- Carries a 45 g thermal camera on the left flank of a drone; the user pulls it off by hand before folding the arms.
- Datum: middle of a taut upright strap's outer face; x outward, y forward, z up. The strap is 25 mm wide and leans outward by 2.3° toward its top.
- A reclosable fastener joins mount and strap: two pads of 24 × 24 mm, 2.4 mm thick when locked, good for 60 N.
- Camera: 28 × 28 × 19.5 mm, looking forward; middle of its underside at (19, 9.5, −9).
- It has M2 threads underneath at (11, 2.5) and (27, 2.5), and a side lug for a 1.7 mm screw, whose inner face is at (6.6, −8.8, 4.6).
- Rotor shake at 105 to 130 Hz; landings of 3 g.
- 20,000 a year.

The mount joins a leaning strap to a camera that must sit level. In a 3 g landing the camera pulls with 1.3 N at 19 mm, or 25 N·mm. On the 24 mm square pad that gives 25 / (24³ / 6) = 0.011 N/mm² at the edge, a tenth of the 0.10 N/mm² at which the fastener lets go (60 N over 24 × 24 mm).

The hand that pulls the mount off asks far more: gripped by the camera, the mount must carry the fastener's full 60 N. At the camera's mid-height, 10.9 mm above the neutral axis of the shelf, that is 650 N·mm. The hollowed shelf has a section modulus of 9.4 mm³ at a screw hole, so even without help from the side screw it sees about 70 N/mm². Moist PA6-GF30 breaks at about 100 N/mm², so it holds. This pull sets the strength and shake asks for stiffness, so I mould the mount in this glass-filled nylon.

The back plate has a channel 25.6 mm wide whose floor leans with the strap, so the pads meet flat while the outside stays upright. The channel's cheeks limit how far the mount can turn on its pad.

A shelf 3.8 mm deep runs out under the camera. It is hollowed from below to a 1.6 mm top with a rim, which keeps it stiff and light and avoids sink marks. Two 2.3 mm holes take the M2 screws, a low lip stands beside the camera's outer side, and a post takes the side screw. That third point stops the camera from rocking on the shelf.

The model, in build123d:

```python
"""Camera mount, drawn where it sits on the drone: x to the drone's right, so outward is -x; y forward, z up.
The brief's datum lies at (-27.3, -4.5, 42.6)."""

import math
from functools import cache
from build123d import *

PILOT = 1.3
STRAP_Y, STRAP_WIDE, STRAP_THICK = -4.5, 25, 1.2
STRAP_FOOT = (25.3, 22.5)
STRAP_LEAN = 2.3
MOUNT_X, MOUNT_Z, FASTENER_THICK = (-27.1, -32.3), (29.8, 55.5), 2.4  # the mount's cheeks and its outer face; a locked pair of fastener pads
THERMAL, THERMAL_AT = (28, 28, 19.5), (-46.3, 5, 33.6)  # case; middle of its underside
THERMAL_EAR, EAR_BOSS = (-18.3, 13.6), 1.6  # y and z of the side screw
THERMAL_SCREWS = [(-8, -7), (8, -7)]
X = Vector(1, 0, 0)
Z = Vector(0, 0, 1)


def tan(degrees):
    return math.tan(math.radians(degrees))


def oblong(x0, x1, y0, y1, r=0):
    return [(x0, y0, r), (x1, y0, r), (x1, y1, r), (x0, y1, r)]


def outline(corners, inset=0.0, z=0.0):
    """A closed wire through corners (x, y, radius), drawn in by inset."""
    spots = [Vector(p[0], p[1], z) for p in corners]
    turn = math.copysign(1, sum(a.X * b.Y - a.Y * b.X for a, b in zip(spots, spots[1:] + spots[:1])))
    bends = []
    for k, p in enumerate(spots):
        a, b = (spots[k - 1] - p).normalized(), (spots[(k + 1) % len(spots)] - p).normalized()
        half, convex = math.acos(a.dot(b)) / 2, math.copysign(1, b.cross(a).Z * turn)
        middle = (a + b).normalized()
        p, r = p + middle * (convex * inset / math.sin(half)), corners[k][2] if len(corners[k]) > 2 else 0
        r = max(r - convex * inset, 0.15) if r else 0
        bends.append((p + a * (r / math.tan(half)), p + middle * (r / math.sin(half) - r), p + b * (r / math.tan(half))))
    edges = []
    for bend, following in zip(bends, bends[1:] + bends[:1]):
        if (bend[0] - bend[2]).length > 1e-6:
            edges.append(Edge.make_three_point_arc(*bend))
        if (bend[2] - following[0]).length > 1e-6:
            edges.append(Edge.make_line(bend[2], following[0]))
    return Wire(edges)


def prism(corners, z0, z1, draft=0.0, inset=0.0, on=Plane.XY):
    """An outline at z0, carried to z1; it narrows on the way by draft (degrees)."""
    if not draft:
        return on.location * Solid.extrude(Face(outline(corners, inset, z0)), (0, 0, z1 - z0))
    return on.location * Solid.make_loft([outline(corners, inset, z0), outline(corners, inset + abs(z1 - z0) * tan(draft), z1)], True)


def block(x0, x1, y0, y1, z0, z1, r=0, draft=0.0):
    return prism(oblong(x0, x1, y0, y1, r), z0, z1, draft)


def peg(at, way, d, length, draft=0.0):
    """A boss, or the room of a hole: d across at its start, narrowing by draft."""
    start = Plane(Vector(at), z_dir=Vector(way))
    return Solid.make_cone(d / 2, d / 2 - length * tan(draft), length, start) if draft else Solid.make_cylinder(d / 2, length, start)


def cut(*shapes):
    add(list(shapes), mode=Mode.SUBTRACT)


def strap_x(z):
    """The strap's inner face on the flank."""
    return STRAP_FOOT[0] + (z - STRAP_FOOT[1]) * tan(STRAP_LEAN)


PAD_Z = sum(MOUNT_Z) / 2
STRAP_FACE = Pos(-strap_x(PAD_Z), STRAP_Y, PAD_Z) * Rot(Y=-90 - STRAP_LEAN) * Rot(Z=90) * Pos(0, 0, STRAP_THICK)  # on the left; z points out of it


def strap_channel(deep=6):
    half = STRAP_WIDE / 2 + 0.3
    return STRAP_FACE * prism(oblong(-half, half, -15, 15), FASTENER_THICK, FASTENER_THICK - deep, -1.2)


EAR_SCREW = Vector(MOUNT_X[1] - EAR_BOSS, THERMAL_AT[1] + THERMAL_EAR[0], THERMAL_AT[2] + THERMAL_EAR[1])


@cache
def make_camera_mount():
    """Straddles the strap on the left flank and locks to it with a fastener pad; the camera stands on its shelf."""
    (cheek, outer), (low, top), (x, y, z), half = MOUNT_X, MOUNT_Z, THERMAL_AT, STRAP_WIDE / 2 + 2.2
    with BuildPart() as mount:
        add(block(outer, cheek, STRAP_Y - half, STRAP_Y + half, low, top, 0.6, 0.6))
        cut(strap_channel())
        add(block(-64, outer + 0.8, -15.8, 3.5, low, z, 0.7, 0.7))
        add(block(-63.9, x - THERMAL[0] / 2 - 1.5, -15.7, 3.4, z, z + 1.6, 0.6, 4))
        add(block(EAR_SCREW.X - 0.15, outer + 0.8, EAR_SCREW.Y - 2.2, EAR_SCREW.Y + 2.2, z, EAR_SCREW.Z + 2.2, 0.4, 0.6))
        cut(block(-62.6, outer - 0.6, -14.5, 2.2, low, z - 1.6, 1))
        cut(*(peg((x + a, y + b, low), Z, 2.3, 4) for a, b in THERMAL_SCREWS), peg(EAR_SCREW - 0.5 * X, X, PILOT, EAR_BOSS + 3))
    return mount.part


result = make_camera_mount()
```
